The upper arm of a milling robot hinges at its elbow (datum; x forward, y left, z up) on two 65 mm shafts between fork prongs 170 mm apart, and a rod pulls it at a 62 mm pin at x = −520, z = 0, with an eye 66 mm wide over its seals and up to 66 kN. It carries a turning forearm along y = 0, z = 280 in two taper roller bearings of 190 mm outside diameter, with cup shoulders at x = 140 and −118, and beside them a 70 mm bush for a gear shaft at y = −157.5, z = 280.25; a gear cover closes the oil-filled rear at x = −240. A 26 mm cable bundle must pass from the elbow to the rear, everything is exposed to dust and wash-down, and 200 arms are needed a year.

Gear case, bearing barrel, elbow and rod lever have to stay in line under 66 kN, so they are one sand casting in ductile iron. Cores form the gear room and the cable way, and the gear case's walls are about 20 mm thick.

The elbow boss is 164 mm wide, which leaves 3 mm to each prong. A 60 mm channel runs through its middle for the cables, so each shaft is pressed into 52 mm of iron.

At the rod, two lugs stand either side of a slot cored 76 mm wide. Only a round land at each bore is milled, to 68 mm between them, which gives the eye 1 mm each side. Each lug carries 33 kN on 62 × 46 mm, or 12 MPa.

The bearing seats are bored in line. The rear boss keeps 20 mm of iron round its cup. The case is open toward the cover, so gears and rear bearing go in from behind.

The model, in build123d:

```python
"""Arm housing."""

import math
from bisect import bisect
from collections import namedtuple
from itertools import accumulate
from build123d import *

CRANK = 520
OFFSET = 280
DRAFT, LEAD, PRINT = 1.5, 1, 40  # draft, lead-in, length of a core print
PITCH = {3: 0.5, 4: 0.7, 5: 0.8, 6: 1, 8: 1.25, 10: 1.5, 12: 1.75, 16: 2, 20: 2.5, 24: 3}
CLEAR = {3: 3.4, 4: 4.5, 5: 5.5, 6: 6.6, 8: 9, 10: 11, 12: 13.5, 16: 17.5, 20: 22, 24: 25}
POINT = 0.3  # height of a drill's point, in diameters
CLAMP_HOLE = 8.5  # holes by which castings are screwed to the machine's plate
EASY = 30  # angle of a lead-in that an O-ring or a seal passes
GAUGE_D, GAUGE_DEPTH = 8, 12  # each axis has reamed holes for the gauge pins by which it is set to zero
Holes = namedtuple("Holes", "places d depth kind pitch", defaults=("drill", None))  # kind: drill, tap or ream
Seat = namedtuple("Seat", "place d depth lead angle", defaults=(LEAD, 45))  # a flat-bottomed bore with its lead-in, and that one's angle to the axis
Gear = namedtuple("Gear", "module teeth width shift backlash", defaults=(0, 0.06))  # backlash: what the hob takes off each tooth's thickness
Bearing = namedtuple("Bearing", "bore d width")


def facing(x_dir, z_dir):
    return lambda x=0, y=0, z=0: Plane((x, y, z), x_dir, z_dir).location


top, under = facing((1, 0, 0), (0, 0, 1)), facing((1, 0, 0), (0, 0, -1))
left, right = facing((1, 0, 0), (0, 1, 0)), facing((1, 0, 0), (0, -1, 0))
front, rear = facing((0, 1, 0), (1, 0, 0)), facing((0, 1, 0), (-1, 0, 0))
FLIP = Rot(180, 0, 0)


def both(x, y, z):
    return [left(x, y, z), right(x, -y, z)]


def out(places, by):
    return [place * Pos(0, 0, by) for place in places]


def nest(bearing):
    """The bore for an outer ring, N7 or K7."""
    return bearing.d - (0.03 if bearing.d > 60 else 0.012)


def centres(a, b):
    return a.module * (a.teeth + b.teeth) / 2


TUBE_GEAR, LAY_PINION = Gear(2.5, 108, 64, -0.4), Gear(2.5, 18, 67, 0.4)
TUBE_BEARING = Bearing(140, 190, 32)
CLIP_REACH = 9
ARM_BUNDLE_D = 26
EYE_R = 64  # radius of the rod's eyes, and of the lever's end round the pin
LUG_IN = 34
LUG_OUT = 80
LUG_BORE = 62
LUG_BOSS = 96
LUG_RELIEF, LUG_LAND = 4, 86  # the rod's slot is cored so much wider each side; a land round each bore is milled to size
LEVER_SLOT = 172
NOSE_X, CASE_X, ELBOW_BOSS, ELBOW_R, CHANNEL, CHANNEL_WIDE, CHANNEL_Z = 205, -240, 82, 85, 30, 53, 56
BARREL_ROWS = [(-190, 134, 2.4), (-20, 130, 2.4), (110, 124, 2.2), (170, 118, 2), (NOSE_X, 114, 2)]  # x, radius, fullness
CASE = (58, 448, -298, 168, (3, 3.6))  # gear case: from and to in z, from and to in y, fullness
CASE_DOME = (-30, 110)
CASE_WALL = 20
FLANK_Y = 182
FLANK_ROWS = [(CASE_X - 10, 68, 290, -150, FLANK_Y, (8, 2.5)), (-150, 74, 290, -150, FLANK_Y, (8, 2.5)), (-50, 94, 290, -150, FLANK_Y, (8, 2.5)), (10, 108, 290, -138, FLANK_Y - 4, (7, 2.5)),
              (66, 156, 290, -112, 142, (4, 2.5)), (145, 212, 290, -80, 96, (2.5, 2.5))]  # x, from and to in z, from and to in y, fullness left and right
ELBOW_WEB = [(0, 0, ELBOW_R), (160, 135, 32), (150, 190, 30), (-180, 160, 30), (-200, 60, 25)]
LEVER = [(-CRANK, 0, EYE_R), (-215, 55, 22), (-215, 84, 22), (-330, 76, 30)]
TOP_PAD, PAD_POCKET = [(35, 395, 22), (85, 395, 22)], [(35, 382, 14), (85, 382, 14)]  # the pad is cored out from inside
FRONT_CUP = 140
REAR_CUP = -118
BARREL_RIB = 150
LAY_Y = -centres(TUBE_GEAR, LAY_PINION)
LAY_CUP = -128
LAY_BOSS = -143
ECCENTRIC = 0.25
LAY_SLEEVE = 70
LAY_FLOOR = 8
LAY_CORE = (56, 66)
LID = rear(CASE_X, 0, OFFSET)  # the gear cover's own axes: x to the left, y down
LID_SCREWS = [(157, 27), (138, -98), (60, -152), (-70, -155), (-189, -141), (-268, -92), (-287, 27), (-283, 105), (-240, 173), (-105, 207), (135, 155)]
LID_DOWELS = [(152, -40), (-284, 85)]
LID_NOTCH = (86, OFFSET - 112)  # clears the lever: half width, and how far below the tube it begins
LAY_SLEEVE_AT = rear(LAY_BOSS, LAY_Y, OFFSET + ECCENTRIC)
STUB_BOSS = 116
STUB_ROOT = 65
STUB_GROOVE, STUB_LOCK_Y, STUB_LOCK_WELL, SET_SCREW = (59, 8), 45, 31, (10, 25, 7, 5)  # a set screw's dog point stands in a groove of the shaft; ISO 4028: thread, length, and the point's sizes
STUB_LOCKS = [under(0, s * STUB_LOCK_Y, -STUB_GROOVE[0] / 2 - SET_SCREW[1]) for s in (1, -1)]
CHANNEL_CLIP = top(-300, ARM_BUNDLE_D / 2 + CLIP_REACH - 4, CHANNEL_Z) * Rot(0, 0, 90)
FLANK_PAD, FLANK_CLIPS = 22, {name: left(x, FLANK_Y + 1, z) * Rot(0, 0, turn) for name, x, z, turn in (("flank", -200, 122, -90), ("socket", -60, 140, -100))}
HOSE_AT = left(150, ELBOW_BOSS, 138) * Rot(0, 0, -160)  # the hose bracket's own axes: the hose comes from -x
HOSE_SCREWS = [(-20, -11), (-20, 11)]
HOUSING_SEATS = {"front": Seat(front(NOSE_X, 0, OFFSET), nest(TUBE_BEARING), NOSE_X - FRONT_CUP, angle=EASY), "rear": Seat(rear(LAY_BOSS, 0, OFFSET), nest(TUBE_BEARING), REAR_CUP - LAY_BOSS, 0),
                 "lay": Seat(LAY_SLEEVE_AT, LAY_SLEEVE, LAY_CUP + LAY_FLOOR - LAY_BOSS, 0), "eye": Seat(left(-CRANK, LUG_OUT, 0), LUG_BORE, 2 * LUG_OUT + 4),
                 **{s: Seat(at, STUB_ROOT, ELBOW_BOSS - CHANNEL + 1) for s, at in zip(("left", "right"), both(0, ELBOW_BOSS, 0))}}
HOUSING_CLAMPS = [(-325, 82), (-385, 0), (90, 75), (-120, 20)]
HOUSING_CLAMP_HOLES = Holes([at for x, z in HOUSING_CLAMPS for at in both(x, LUG_OUT, z)], CLAMP_HOLE, LUG_OUT - CHANNEL + 2)
HOUSING_HOLES = [Holes(out(STUB_LOCKS, STUB_LOCK_WELL), CLEAR[10], STUB_LOCK_WELL), Holes(STUB_LOCKS, SET_SCREW[0], SET_SCREW[1] + 1, "tap"),
                 Holes([right(NOSE_X - 14, -116, OFFSET)], GAUGE_D, GAUGE_DEPTH, "ream"), Holes([LID * Pos(x, y, 0) for x, y in LID_SCREWS], 8, 19, "tap"), Holes([LID * Pos(x, y, 0) for x, y in LID_DOWELS], 8, 10, "ream"),
                 Holes([CHANNEL_CLIP, *FLANK_CLIPS.values()], 6, 12, "tap"), Holes([HOSE_AT * Pos(x, y, 0) for x, y in HOSE_SCREWS], 8, 16, "tap")]


def section(x, y0, y1, z0, z1, n, mid, slope):
    """The outline across X at x: y0 to y1 wide at height mid, z0 to z1 high. n: 2 an ellipse, 6 nearly square; (above, below) if they differ. Both halves lean in from mid by slope, the draft."""
    y, half, edges = (y0 + y1) / 2, (y1 - y0) / 2, []
    for high, power in zip((z1 - mid, z0 - mid), n if isinstance(n, tuple) else (n, n)):
        lean = min(slope * abs(high), 0.6 * half)
        turns = [k * math.pi / 400 for k in range(401)]
        rise = [abs(math.sin(t)) ** (2 / power) if 0 < k < 400 else 0 for k, t in enumerate(turns)]
        fine = [Vector(x, y + (half - lean * r) * math.copysign(abs(math.cos(t)) ** (2 / power), math.cos(t)), mid + high * r) for t, r in zip(turns, rise)]
        run = [0, *accumulate((b - a).length for a, b in zip(fine, fine[1:]))]
        spots = [(bisect(run, s := run[-1] * k / 12) - 1, s) for k in range(1, 12)]
        points = [fine[0], *(fine[i] + (fine[i + 1] - fine[i]) * ((s - run[i]) / (run[i + 1] - run[i])) for i, s in spots), fine[-1]]
        ways = [Vector(0, -lean, way * high).normalized() * (run[-1] / 12) for way in (1, -1)]
        edges.append(Edge.make_spline(points, ways, parameters=list(range(13)), scale=False))
    return Wire(edges)


def rounded(row, depth, how):
    """Rows that close an end over depth: a "dome", or a barrel about "z"."""
    x, y0, y1, z0, z1, n = row
    y, rows = (y0 + y1) / 2, []
    for f in (0.12, 0.2, 0.3, 0.4, 0.5, 0.6, 0.7, 0.8, 0.87, 0.93, 0.97, 0.99, 1):
        fz = f if how == "dome" else 1 - (1 - f) ** 4 * 1.3
        rows.append((x + depth * (1 - math.sqrt(1 - f * f)), y + (y0 - y) * f, y + (y1 - y) * f, z0 * fz, z1 * fz, n))
    return rows


def even(rows, count):
    """Rows at even steps, on curves that pass through the given ones and never overshoot them."""
    flat = [(*r[:5], *(r[5] if isinstance(r[5], tuple) else (r[5], r[5]))) for r in rows]
    steps = [math.hypot(b[0] - a[0], max(abs(v - u) for u, v in zip(a[1:5], b[1:5]))) for a, b in zip(flat, flat[1:])]
    rates = [[(v - u) / h for u, v in zip(a, b)] for a, b, h in zip(flat, flat[1:], steps)]
    slopes = [rates[0], *([2 * p * q / (p + q) if p * q > 0 else 0 for p, q in zip(a, b)] for a, b in zip(rates, rates[1:])), rates[-1]]
    result = []
    for i in range(count):
        s, k = i * sum(steps) / (count - 1), 0
        while k < len(steps) - 1 and s > steps[k]:
            s, k = s - steps[k], k + 1
        t, h = s / steps[k], steps[k]
        r = [(1 + 2 * t) * (1 - t) ** 2 * a + t * (1 - t) ** 2 * h * p + t * t * (3 - 2 * t) * b + t * t * (t - 1) * h * q for a, b, p, q in zip(flat[k], flat[k + 1], slopes[k], slopes[k + 1])]
        result.append((*r[:5], (r[5], r[6])))
    return result


LYING = Plane((0, 0, 0), (1, 0, 0), (0, 1, 0))


def body(rows, at, start=None, end=None, draft=DRAFT, count=16):
    """A smooth solid along the plane's x through rows (x, y0, y1, z0, z1, n), drafted from z = 0; start and end (depth, kind) round its ends."""
    rows = (rounded(rows[0], *start) if start else rows[:1]) + rows[1:-1] + (rounded(rows[-1], -end[0], end[1])[::-1] if end else rows[-1:])
    rows = even(rows, count)
    near = [(rows[max(k - 1, 0)], rows[min(k + 1, len(rows) - 1)]) for k in range(len(rows))]
    steep = [min(math.hypot(1, max(abs(b[1] - a[1]), abs(b[2] - a[2])) / (b[0] - a[0])), 4) for a, b in near]
    return Solid.make_loft([at * section(*r, 0, math.tan(math.radians(draft)) * s) for r, s in zip(rows, steep)])


def grown(circles, by):
    return [(x, y, r + by) for x, y, r in circles]


def belt(circles, grow=0):
    """The face inside a belt laid anticlockwise round circles (x, y, r); a negative radius is a hollow corner."""
    circles = grown(circles, grow)
    normals = [math.atan2(v - y, u - x) - math.acos((r - s) / math.hypot(u - x, v - y)) for (x, y, r), (u, v, s) in zip(circles, circles[1:] + circles[:1])]
    on = lambda c, a: (c[0] + c[2] * math.cos(a), c[1] + c[2] * math.sin(a), 0)
    edges = []
    for k, c in enumerate(circles):
        a, b = normals[k - 1], normals[k]
        turn = (b - a) % math.tau if c[2] > 0 else -((a - b) % math.tau)
        edges += [Edge.make_three_point_arc(on(c, a), on(c, a + turn / 2), on(c, b)), Edge.make_line(on(c, b), on(circles[(k + 1) % len(circles)], b))]
    return Face(Wire(edges))


def corners(x0, x1, y0, y1, r):
    return [(x0 + r, y0 + r, r), (x1 - r, y0 + r, r), (x1 - r, y1 - r, r), (x0 + r, y1 - r, r)]


def pad(circles, z0, z1, edge=0, draft=DRAFT, grow=0):
    """An outline in XY, drawn with draft from z0 to z1, where its edge is rounded."""
    face, high = belt(circles, grow), abs(z1 - z0)
    solid = Solid.make_loft([face.outer_wire(), Pos(0, 0, high) * belt(circles, grow - high * math.tan(math.radians(draft))).outer_wire()], True) if draft else Solid.extrude(face, (0, 0, high))
    if edge:
        solid = solid.fillet(edge, solid.edges().group_by(Axis.Z)[-1])
    return Pos(0, 0, z0) * (solid if z1 > z0 else solid.mirror(Plane.XY))


def slab(circles, y0, y1, edge=0, draft=DRAFT, grow=0):
    """An outline in XZ, drawn with draft from y0 to y1."""
    return Rot(90, 0, 0) * pad(circles, -y0, -y1, edge, draft, grow)


def slabs(circles, y0, y1, edge=0, draft=DRAFT, grow=0):
    """An outline in XZ, drawn both ways from the middle plane."""
    return slab(circles, 0, y0, edge, draft, grow).fuse(slab(circles, 0, y1, edge, draft, grow))


def disc(place, d, z0, z1, draft=0):
    """A round boss along a place's z, d across at z0."""
    plane = Plane(place * Pos(0, 0, z0) * (FLIP if z1 < z0 else Pos()))
    high = abs(z1 - z0)
    return Solid.make_cone(d / 2, d / 2 - high * math.tan(math.radians(draft)), high, plane) if draft else Solid.make_cylinder(d / 2, high, plane)


def prism(points, z0, z1):
    return Solid.extrude(Face(Wire.make_polygon([(x, y, z0) for x, y in points])), (0, 0, z1 - z0))


def spun(points):
    """The solid of a half section (diameter, z) about Z."""
    return Solid.revolve(Face(Wire.make_polygon([(d / 2, 0, z) for d, z in points])), 360, Axis.Z)


def pilot(holes):
    """Diameter and depth of the drill for a set of holes."""
    if holes.kind == "tap":
        pitch = holes.pitch or PITCH[holes.d]
        return round(holes.d - pitch + 0.001 * (holes.d < 12), 1), holes.depth + 2 * pitch
    return holes.d - 0.3 * (holes.kind == "ream"), holes.depth


def drilled(*sets):
    """What drills, taps and reamers take out."""
    tools = []
    for holes in sets:
        d, depth = pilot(holes)
        mouth = [(holes.d, 0)] + [(holes.d, -holes.depth), (d, -holes.depth)] * (holes.kind != "drill")
        tool = spun([(0, 0), *mouth, (d, -depth), (0, -depth - POINT * d)])
        tools += [at * tool for at in holes.places]
    return tools


def bored(*seats):
    """What the mill takes out of seats."""
    return [s.place * spun([(0, 0), *[(s.d + 2 * s.lead, 0)] * bool(s.lead), (s.d, -s.lead / math.tan(math.radians(s.angle))), (s.d, -s.depth), (0, -s.depth)]) for s in seats]


SUB = Mode.SUBTRACT


def rod_gap(reach):
    return corners(-CRANK - EYE_R - PRINT, reach - CRANK, -150, 150, 30)


def rod_slot(reach, stock=0):
    """The gap between two lugs for the rod's eye."""
    half = LUG_IN + LUG_RELIEF
    return slabs(rod_gap(reach), -half, half, 8) - [disc(at, LUG_LAND, half + 1, LUG_IN - stock, 5) for at in both(-CRANK, 0, 0)]


def case_row(x, inset=0, size=CASE):
    z0, z1, y0, y1, n = size
    return x, inset - z1, -z0 - inset, y0 + inset, y1 - inset, n


def flank(inset=0, rows=FLANK_ROWS, end=None):
    """The long face beside the barrel: it starts at the gear cover, and runs out into the barrel's nose."""
    return body([case_row(x, inset, size) for x, *size in rows], LYING, end=end, count=20)


def within(solid, x0, x1):
    return solid & prism([(x0, -400), (x1, -400), (x1, 400), (x0, 400)], -600, 600)


def housing_form(stock=0):
    barrel = [(x, -OFFSET - r, r - OFFSET, -r, r, n) for x, r, n in BARREL_ROWS + [(NOSE_X + 10, BARREL_ROWS[-1][1] - 1, 2)]]
    with BuildPart() as form:
        add(within(body(barrel, LYING), CASE_X, NOSE_X + stock))
        add(within(body([case_row(CASE_X - 10), case_row(CASE_DOME[0] - CASE_DOME[1] - 10), case_row(CASE_DOME[0])], LYING, end=(CASE_DOME[1], "dome"), count=24), CASE_X - stock, 0))
        add(within(flank(), CASE_X - stock, NOSE_X))
        if stock:  # none where the lever joins
            add(prism([(CASE_X, y) for y in (-LID_NOTCH[0], LID_NOTCH[0])] + [(CASE_X - 9, y) for y in (LID_NOTCH[0], -LID_NOTCH[0])], 0, OFFSET - LID_NOTCH[1]), mode=SUB)
        add([disc(at, FLANK_PAD + 10, -14, 0, 20) for at in FLANK_CLIPS.values()])
        add(slabs(ELBOW_WEB, 3 - ELBOW_BOSS, ELBOW_BOSS - 3, 8))
        add(slabs(LEVER, 4 - LUG_OUT, LUG_OUT - 4, 8))
        add(slabs(TOP_PAD, -40, 40, 8))
        add([disc(at, STUB_BOSS, 60, ELBOW_BOSS + stock, 5) for at in both(0, 0, 0)] + [disc(at, LUG_BOSS, 60, LUG_OUT + stock, 5) for at in both(-CRANK, 0, 0)])
        add(HOSE_AT * pad([(x, y, 15) for x, y in HOSE_SCREWS], -10, stock, 0, 8))
    return form.part


def housing_rooms(stock=0):
    axis = front(0, 0, OFFSET)
    with BuildPart() as room:
        add(within(body([case_row(CASE_X - 10, CASE_WALL), case_row(LAY_BOSS - 10, CASE_WALL), case_row(CASE_DOME[0] - 18, CASE_WALL)], LYING, end=(CASE_DOME[1] - 18, "dome"), count=24), CASE_X - stock, 0))
        add(flank(CASE_WALL + 2, FLANK_ROWS[:4], (50, "dome")) & prism([(CASE_X + 25, 102), (0, 102), (0, FLANK_Y), (CASE_X + 25, FLANK_Y)], 0, OFFSET))
        add([disc(axis, TUBE_BEARING.d + 40, LAY_BOSS, 0), disc(front(0, LAY_Y, OFFSET), LAY_SLEEVE + 44, LAY_BOSS, 0)], mode=SUB)  # bearing bosses
        add(disc(LAY_SLEEVE_AT, LAY_CORE[0], 5, -LAY_CORE[1]))
        add(Rot(90, 0, 0) * prism([(CASE_X - 20, 0), (0, 0), (0, 190), (LAY_BOSS, 132), (CASE_X - 20, 132)], -100, 100), mode=SUB)  # roof of the cable tunnel
        add([disc(axis, d, x0, x1) for d, x0, x1 in ((TUBE_BEARING.d - 16, LAY_BOSS - 5, -60), (BARREL_RIB, -60, -40), (212, -40, FRONT_CUP - 20), (TUBE_BEARING.d - 16, FRONT_CUP - 20, NOSE_X + stock))])
        add(slabs(PAD_POCKET, -26, 26, 8, 0))
    return room.part


def housing_channel():
    """The cable's way: through the elbow boss, under the gear case and up between the lever's cheeks. Round the boss the webs are thinned from inside."""
    way = [(-150, -110, 20), (190, -110, 20), (190, 122, 20), (-50, 122, 20), (-150, 124, -20), (CASE_X + 4, 124, -20), (-280, 130, 15), (-420, 130, 15), (-420, CHANNEL_Z + 15, 15), (-200, CHANNEL_Z - 12, -12)]
    relief = slabs(corners(-175, 230, -130, 160, 30), -CHANNEL_WIDE, CHANNEL_WIDE, 8, 0) & slabs(way, -CHANNEL_WIDE, CHANNEL_WIDE, 8, 0)
    return slabs(way, -CHANNEL, CHANNEL, 4, 0) + (relief - [disc(at, 2 * ELBOW_R + 8, CHANNEL_WIDE, CHANNEL - 5, 5) for at in both(0, 0, 0)])


with BuildPart() as housing:
    add(housing_form())
    add(housing_rooms(), mode=SUB)
    add([housing_channel(), rod_slot(LEVER_SLOT)], mode=SUB)
    add(bored(*HOUSING_SEATS.values()), mode=SUB)
    add(drilled(HOUSING_CLAMP_HOLES, *HOUSING_HOLES), mode=SUB)

result = housing.part
```
